A small gearmotor drives a litter box through this gear, which must turn a 60-tooth steel wheel of module 1.25 and 20° pressure angle at a quarter of the motor's speed. The shafts are 46.98 mm apart. The motor's shaft is 6 mm across with a flat 2.5 mm from its centre, 10 mm long, and has an M3 thread in its end. Measured from the shaft's end, the wheel's teeth lie wholly beyond it, from 0.5 to 5 mm out. A wall stands 6.5 mm out, and a bracket crosses the shaft 10.5 mm back. The motor gives 0.5 N m at 30 rpm, but a standing cat puts 1.4 N m on the gear at rest. It runs both ways for about a minute per cleaning, in a dusty tower. 40,000 are needed a year.

A quarter of 60 teeth sets the count at 15, with a pitch diameter of 18.75 mm. The standing load gives 1.4 / 0.0094 = 149 N on a tooth only 4.5 mm wide, so the gear is steel. Pressed and sintered, it gets teeth and D bore in one stroke, without cutting.

The wheel lies past the end of the shaft, so the gear must overhang. It is 11.5 mm long: 6.5 mm sits on the shaft with a bore that fits the flat, and 5 mm reaches beyond to carry the mesh.

Between the two parts is a 2 mm web with a 3.2 mm hole. An M3 screw clamps this web against the shaft's end, so the gear cannot creep along when the motor reverses. The screw's head hides in a well 7 mm wide and 3 mm deep, and stays clear of the wall. More than 4 mm of metal remains between the well and the tooth roots.

CAD program (CadQuery, mm):

```python
"""Pinion. The end screw clamps its web against the end of the shaft.

z = 0 is the gear's outer end, 5 mm out from the shaft's end; z rises toward the motor.
"""

import math
import cadquery as cq

CLEAR = 3.2
FINE_MODULE = 1.25
PINION_TEETH = 15
FINE_BACKLASH = 0.25
LARGE_W = (3.5, 8)
PINION_ANGLE = 195
POST_W = 19
BRACKET_T = 1.5
SHAFT_D = 6
SHAFT_FLAT = 2.5
SHAFT_L = 12
PINION_L, PINION_WEB, PINION_WELL = 11.5, 2, 7


def sin(degrees):
    return math.sin(math.radians(degrees))


def cos(degrees):
    return math.cos(math.radians(degrees))


def tan(degrees):
    return math.tan(math.radians(degrees))


def polar(radius, angle):
    return cq.Vector(radius * cos(angle), radius * sin(angle), 0)


def gear_outline(module, teeth, backlash, first, count=None):
    """Involute teeth of 20 degrees, the first at that angle; where teeth are left out the root circle runs on."""
    pitch, count = module * teeth / 2, count or teeth
    base, root, tip = pitch * cos(20), pitch - 1.35 * module, pitch + module

    def half_angle(r):
        pressure = math.acos(min(1, base / r))
        return math.degrees((math.pi * module - backlash) / 4 / pitch + tan(20) - math.radians(20) - math.tan(pressure) + pressure)

    start = max(base, root + 0.3 * module)
    radii = [start + (tip - start) * k / 4 for k in range(5)]
    foot = half_angle(start) + math.degrees(0.2 * module / root)
    edges = []
    for k in range(count):
        a, following = first + 360 * k / teeth, first + 360 * ((k + 1) if k + 1 < count else teeth) / teeth
        for way in (-1, 1):
            flank = cq.Edge.makeSpline([polar(r, a + way * half_angle(r)) for r in radii])
            fillet = cq.Edge.makeTangentArc(flank.startPoint(), flank.tangentAt(0) * -1, polar(root, a + way * foot))
            edges += [flank, fillet]
        edges.append(cq.Edge.makeThreePointArc(polar(tip, a - half_angle(tip)), polar(tip, a), polar(tip, a + half_angle(tip))))
        edges.append(cq.Edge.makeThreePointArc(polar(root, a + foot), polar(root, (a + following) / 2), polar(root, following - foot)))
    return cq.Wire.assembleEdges(edges)


MOTOR_W = POST_W + BRACKET_T
PINION_SEAT = MOTOR_W - SHAFT_L - LARGE_W[0]


def pinion_outline():
    return gear_outline(FINE_MODULE, PINION_TEETH, FINE_BACKLASH, PINION_ANGLE - 180 + 180 / PINION_TEETH)


def shaft_bore(z, length):
    """The bore for the gearmotor's 6 mm D shaft."""
    radius, flat = SHAFT_D / 2 + 0.03, SHAFT_FLAT + 0.03
    half = math.sqrt(radius**2 - flat**2)
    return (
        cq.Workplane("XY", origin=(0, 0, z))
        .moveTo(flat, -half)
        .threePointArc((-radius, 0), (flat, half))
        .close()
        .extrude(length)
    )


well = cq.Workplane("XY").circle(PINION_WELL / 2).extrude(PINION_SEAT - PINION_WEB)
screw_hole = cq.Workplane("XY").circle(CLEAR / 2).extrude(PINION_L)

pinion = (
    cq.Workplane("XY")
    .add(pinion_outline())
    .toPending()
    .extrude(PINION_L)
    .cut(shaft_bore(PINION_SEAT, PINION_L))
    .cut(well)
    .cut(screw_hole)
)

result = pinion
```
